- Drives the screw that sets a mower's cutting height, at half the motor's speed.
- Datum: lower face of the motor's pinion, on the screw's axis; z up, mm.
- Pinion: 20 teeth, module 1, 20° pressure angle, 6 wide, 30 away. It is only pressed on its shaft, and must not walk off upward when the mower is turned over.
- Screw's end: 5.96 in diameter with a flat, 4.98 across, that begins at z −1.8; a clip sits from z 8.1.
- Plate below: top at z −3.
- A post of 13.5 diameter stands 32 from the axis, opposite the pinion.
- Torque at the screw: up to 0.3 N m, both ways, 75 rpm, a few short runs a week.
- Dry, closed room without upkeep. 30,000 a year.

Half speed from a 20-tooth pinion means 40 teeth, and module 1 then gives exactly the 30 mm between centres. At 0.3 N m the teeth carry 0.3 / 0.02 = 15 N, so the root stress is about 15 / (6 × 1 × 0.39) = 6 MPa. Moulded acetal bears that and runs without grease, so hobbed metal would be wasted here.

A flange of 47 mm diameter closes the top of the teeth, 0.5 mm above the pinion's face. It overlaps the pinion and keeps it on its shaft, and still passes the post by 1.7 mm.

The hub reaches down to z −1.8, where its D-shaped bore lands on the step at the end of the screw's flat. The clip holds it from above. Between hub and toothed rim the gear is hollowed to a 2.6 mm web, so that the rim is not much thicker than the rest and the teeth shrink evenly. The teeth are moulded 0.1 mm thin for backlash.

The model, in CadQuery:

```python
"""Lift gear."""

import math
import cadquery as cq

DRAFT = 1
MODULE = 1
GEAR_TEETH = 40
GEAR_W = 6
GEAR_FLANGE_R = 23.5
GEAR_H = 8


def tan(degrees):
    return math.tan(math.radians(degrees))


def polar(r, degrees):
    return r * math.cos(math.radians(degrees)), r * math.sin(math.radians(degrees))


def turned(profile):
    """A solid of revolution about z from (r, z) points."""
    return cq.Workplane("XZ").polyline(profile).close().revolve(360, (0, 0, 0), (0, 1, 0))


def post(d, root, tip, draft=DRAFT):
    """A drafted round along z, d across at its tip and wider toward its root."""
    root_r = d / 2 + abs(tip - root) * tan(draft)
    return turned([(0, root), (root_r, root), (d / 2, tip), (0, tip)])


def d_shaft(d, flat, z0, z1):
    """A round with a flat toward +y, flat across."""
    y = flat - d / 2
    x = math.sqrt((d / 2) ** 2 - y**2)
    return (
        cq.Workplane("XY", origin=(0, 0, z0))
        .moveTo(-x, y)
        .threePointArc((0, -d / 2), (x, y))
        .close()
        .extrude(z1 - z0)
    )


def spur_gear(teeth, width, backlash=0.1):
    """Involute teeth at 20 degrees, one of them along x."""
    pitch_r = MODULE * teeth / 2
    base_r, root_r, tip_r = pitch_r * math.cos(math.radians(20)), pitch_r - 1.25 * MODULE, pitch_r + MODULE
    involute = lambda r: math.sqrt(max(r * r / base_r**2 - 1, 0)) - math.acos(min(base_r / r, 1))
    half = lambda r: math.degrees((math.pi * MODULE / 2 - backlash) / 2 / pitch_r + involute(pitch_r) - involute(r))
    radii = [root_r + (tip_r - root_r) * k / 5 for k in range(6)]
    outline = cq.Workplane("XY").moveTo(*polar(root_r, -half(root_r)))
    for k in range(teeth):
        a, b = 360 * k / teeth, 360 * (k + 1) / teeth
        rise, fall = [polar(r, a - half(r)) for r in radii], [polar(r, a + half(r)) for r in radii[::-1]]
        outline = (
            outline.spline(rise[1:], includeCurrent=True)
            .lineTo(*fall[0])
            .spline(fall[1:], includeCurrent=True)
        )
        if k < teeth - 1:
            outline = outline.lineTo(*polar(root_r, b - half(root_r)))
    return outline.close().extrude(width)


gear = (
    spur_gear(GEAR_TEETH, GEAR_W + 0.5)
    .union(post(11, 0, -1.8))
    .union(post(2 * GEAR_FLANGE_R, GEAR_W + 0.5, GEAR_H))  # the flange keeps the pinion on when the mower is turned over
    .cut(turned([(5.5, GEAR_H + 0.1), (5.7, 2.6), (15.8, 2.6), (16, GEAR_H + 0.1)]))
    .cut(d_shaft(6.05, 5.05, -3, GEAR_H + 1))
)

result = gear
```
